We need the bottom of a connector box that hangs behind a robot's base, 100 a year. Measure back from the base's rear face and sideways from the centre line, with left and right as seen looking back from the base. The box's walls are 2 mm sheet standing on this piece. Their outside is at ±216 mm at the base, widens to ±242 at 77 mm back, and ends at 221 mm back. A front wall of the same sheet lies flat against the base's rear face.

It carries three units and an earth stud:
- a 280 g module, on M4 screws at 44 and 166 back, 130 to the left
- a 70 g battery, on M4 screws at 79 and 151 back, on the centre line
- a circuit board on four M3 posts, at 60 and 150 back, 100 and 160 to the right
- an M6 earth stud, 170 back and 45 to the left

The units are fitted from above once the walls are on. The hall is damp and dusty, so the joint to the walls must be tight.

The load is well under a kilogram, so 2 mm sheet like the walls is enough. A tight joint means welding, and welding through zinc gives fumes and pores. So the floor is bare DC01, laser-cut flat, and the box is zinc-coated after welding.

The outline follows the walls and stands 3 mm outside them at the sides and rear, which gives the weld a ledge. At the front it stops 0.5 mm short of the base, so that it never holds the box off its seat. The front wall is welded to it from inside, as a bead outside would do just that.

Two millimetres give an M4 screw fewer than three threads. The holes are therefore made for pressed-in hardware: four of 5.4 mm for M4 clinch nuts, four of 4.2 mm for the board's posts and one of 6 mm for the earth stud. They are drilled after cutting, because such pieces grip only in a hole of close size. There are no bends, so the piece nests well on the sheet.

CAD program (build123d, mm):

```python
"""Box floor. The base's rear face is at x = -385, back is -x and right is +y; the walls stand on z = 2."""

from collections import namedtuple
from math import radians, tan
from build123d import *

Holes = namedtuple("Holes", "points way d depth tapped sunk pitch", defaults=(None, None, None))
PZ = (0, 0, 1)


def level(points, z):
    return [(x, y, z) for x, y in points]


COARSE = {3: 0.5, 4: 0.7, 5: 0.8, 6: 1, 8: 1.25, 10: 1.5, 12: 1.75, 16: 2, 20: 2.5, 24: 3}
DRILL_POINT = {"reamed": 0.3, "bored": 0.18}  # its length under a pin's hole, in diameters
BASE_REAR = -385
BLOCK_HALF = 218
SHEET = 2
BOX_REAR = -606
BOX_SIDE = 242
BOX_KINK = -462
BOARD_AT = (-490, 130)
BOARD_HOLES = [(x, y) for x in (-45, 45) for y in (-30, 30)]
EARTH_AT = (-555, -45)
UNIT, UNIT_AT, BATTERY, BATTERY_AT = (110, 90, 30), (-490, -130), (60, 36, 20), (-500, 0)
UNIT_HOLES = [(x + s * (size[0] / 2 + 6), y) for size, (x, y) in ((UNIT, UNIT_AT), (BATTERY, BATTERY_AT)) for s in (1, -1)]


def turned(*points):
    """A half section (r, z), or (r, z, corner radius), revolved about z."""
    with BuildPart() as body:
        with BuildSketch(Plane.XZ) as section:
            with BuildLine():
                Polyline(*[p[:2] for p in points], close=True)
            make_face()
            for r, z, radius in (p for p in points if len(p) == 3):
                fillet(section.vertices().sort_by_distance((r, z, 0))[0], radius)
        revolve(axis=Axis.Z)
    return body.part


def drilled(*groups):
    """What drills, counterbores and taps take away; threads stand at their major diameter."""
    cutters = []
    for points, way, d, depth, tapped, sunk, pitch in groups:
        section = [(0, 1), (sunk[0] / 2, 1), (sunk[0] / 2, -sunk[1]), (d / 2, -sunk[1])] if sunk else [(0, 1), (d / 2, 1)]
        if tapped == "blind":
            pitch = pitch or COARSE[d]
            core, floor = (d - pitch) / 2, depth + 2 * pitch
            section += [(d / 2, -depth), (core, -depth), (core, -floor), (0, -floor - core * tan(radians(20)))]
        elif tapped in DRILL_POINT:
            section += [(d / 2, -depth), (0, -depth - DRILL_POINT[tapped] * d)]
        else:
            section += [(d / 2, -depth - 1), (0, -depth - 1)]
        cutter = turned(*section)
        cutters += [Plane(p, z_dir=way).location * cutter for p in points]
    return cutters


def both_sides(*half):
    return [*half, *[(x, -y) for x, y in half[::-1]]]


FLOOR_PLAN = both_sides((BASE_REAR - 0.5, BLOCK_HALF + 1), (BOX_KINK, BOX_SIDE + 3), (BOX_REAR - 3, BOX_SIDE + 3))
CLINCH = 5.4  # hole for a self-clinching nut M4
FLOOR_HOLES = Holes(level(UNIT_HOLES, SHEET), PZ, CLINCH, SHEET)
CLINCH_HOLES = [Holes([(BOARD_AT[0] + x, BOARD_AT[1] + y, SHEET) for x, y in BOARD_HOLES], PZ, 4.2, SHEET), Holes([(*EARTH_AT, SHEET)], PZ, 6, SHEET)]

with BuildPart() as floor:
    with BuildSketch():
        Polygon(*FLOOR_PLAN, align=None)
    extrude(amount=SHEET)
    add(drilled(FLOOR_HOLES, *CLINCH_HOLES), mode=Mode.SUBTRACT)

result = floor.part
```
